Hold a line lamp by one end in an inspection chamber. The lamp is 54 mm square, 365 mm long and weighs 8 N. Datum is the middle of its end cap's face. The cap has two M5 threads 34 mm apart, on a line turned 55 degrees up from the horizontal that runs square away from the mounting surface. In its middle is a cable gland, 15 mm across flats, that sticks out. The mounting surface is a 40 mm bar with an 8 mm slot for one M6 screw. It lies 185 mm behind the datum; the screw is 78 mm lower and 30 mm along the lamp from the cap's face. The lamp runs 5 degrees off the bar's direction, and the setter may trim that. The far end should droop less than 1 mm. Quantity: 2 a year.

Cap and bar face in directions square to each other, so one folded bracket joins them. I use 6 mm S235, laser-cut, bent once at 8 mm inside radius and powder coated.

The large leg lies on the cap. It is 48 mm wide there, with two 5.5 mm holes and an 18 mm hole that passes the gland, 17.3 mm over its corners. From there it slants down to a fold 40 mm long. The foot has one 6.6 mm hole, so the arm can turn on its screw to set the 5 degrees.

The lamp's weight, 182 mm from the cap, twists the leg with 1,460 N mm. On a strip about 42 mm wide that is 1,460 x 185 / (80,000 x 3,020) = 0.0011 rad, or 0.4 mm at the lamp's far end. The screw has to hold 8 x 152 = 1,200 N mm by friction, which an M6 does.

The part in FreeCAD (millimetres):

```python
"""Low lamp arm. x runs from the bar's face out to the lamp, y along the lamp and z up; the middle of the cap's face, the brief's datum, is at (185, 6, 0)."""

import math
import FreeCAD as App
import Part
from FreeCAD import Vector

P = 40
HALF = P / 2
CLEAR = {3: 3.4, 4: 4.5, 5: 5.5, 6: 6.6, 8: 9}  # clearance holes
BEAM_V = 70
LADDER_V = BEAM_V + P
FACE_V = LADDER_V - HALF
LAMP_SCREWS = 17
LAMP_GLAND = 18
LOW_LAMP, LOW_LAMP_TILT, LOW_LAMP_ROLL = (-220, -95, -132), 5, 35
STUB_W = -212
LAMP_ARM_T, LAMP_ARM_W, LAMP_ARM_FOOT = 6, 48, 36
BEND_RADII = {6: 8, 8: 10}  # inside, by thickness; thinner sheet is bent round its own thickness
X, Y, Z = Vector(1, 0, 0), Vector(0, 1, 0), Vector(0, 0, 1)


def polar(radius, angle):
    return radius * math.cos(math.radians(angle)), radius * math.sin(math.radians(angle))


LOW_LAMP_FOOT = (STUB_W - LOW_LAMP[2] + (LAMP_ARM_FOOT - LAMP_ARM_T) * math.sin(math.radians(LOW_LAMP_TILT))) / math.cos(math.radians(LOW_LAMP_TILT))


def outer_radius(t):
    return t + BEND_RADII.get(t, t)


def bend_section(t, z):
    """A square bend; its outer faces lie on x = 0 and y = 0."""
    r = outer_radius(t)
    outer, inner = r - polar(r, 45)[0], r - polar(r - t, 45)[0]
    edges = [
        Part.Arc(Vector(0, r, z), Vector(outer, outer, z), Vector(r, 0, z)).toShape(),
        Part.LineSegment(Vector(r, 0, z), Vector(r, t, z)).toShape(),
        Part.Arc(Vector(r, t, z), Vector(inner, inner, z), Vector(t, r, z)).toShape(),
        Part.LineSegment(Vector(t, r, z), Vector(0, r, z)).toShape(),
    ]
    return Part.Face(Part.Wire(edges))


def outline(corners, across):
    """A polygon on the plane of across and z; a third number rounds a corner."""
    points = [across * c[0] + Z * c[1] for c in corners]
    arcs = []  # start, middle and end of each corner; a sharp one has a single point
    for i, corner in enumerate(corners):
        point = points[i]
        if len(corner) == 2:
            arcs.append([point])
            continue
        radius = corner[2]
        back = (points[i - 1] - point).normalize()
        ahead = (points[(i + 1) % len(points)] - point).normalize()
        half = back.getAngle(ahead) / 2
        inset = radius / math.tan(half)
        middle = (back + ahead).normalize() * (radius / math.sin(half) - radius)
        arcs.append([point + back * inset, point + middle, point + ahead * inset])
    edges = []
    for i, arc in enumerate(arcs):
        if len(arc) == 3:
            edges.append(Part.Arc(*arc).toShape())
        edges.append(Part.LineSegment(arc[-1], arcs[(i + 1) % len(arcs)][0]).toShape())
    return Part.Face(Part.Wire(edges))


def angle(t, bends, leg_x, leg_y):
    """An angle along z. bends: (from, to) along z; leg_x: outline (x, z); leg_y: outlines (y, z)."""
    sheet = outline(leg_x, X).extrude(Y * t)
    bent = [bend_section(t, start).extrude(Z * (end - start)) for start, end in bends]
    legs = [outline(leg, Y).extrude(X * t) for leg in leg_y]
    return sheet.multiFuse(bent + legs).removeSplitter()


def leg(t, reach, start, end, radius=3):
    return [(outer_radius(t), start), (reach, start, radius), (reach, end, radius), (outer_radius(t), end)]


def lamp_holes(x, turn):
    """Holes for the two screws and the gland of a lamp's cap."""
    dx, dz = polar(LAMP_SCREWS, turn)
    return [
        Part.makeCylinder(CLEAR[5] / 2, LAMP_ARM_T + 2, Vector(x + dx, -1, dz), Y),
        Part.makeCylinder(CLEAR[5] / 2, LAMP_ARM_T + 2, Vector(x - dx, -1, -dz), Y),
        Part.makeCylinder(LAMP_GLAND / 2, LAMP_ARM_T + 2, Vector(x, -1, 0), Y),
    ]


t, r, half, reach, foot = LAMP_ARM_T, outer_radius(LAMP_ARM_T), LAMP_ARM_W / 2, FACE_V - LOW_LAMP[1], (LOW_LAMP_FOOT - HALF, LOW_LAMP_FOOT + HALF)
arm = angle(t, [foot], [(r, foot[0]), (48, foot[0], 20), (reach + half, -half, 8), (reach + half, half, 8), (reach - half, half, 20), (34, foot[1], 20), (r, foot[1])], [leg(t, LAMP_ARM_FOOT + HALF, *foot)])
holes = lamp_holes(reach, 90 - LOW_LAMP_ROLL)
holes.append(Part.makeCylinder(CLEAR[6] / 2, t + 2, Vector(-1, LAMP_ARM_FOOT, LOW_LAMP_FOOT), X))
for hole in holes:
    arm = arm.cut(hole)

result = arm
Part.show(result)
```
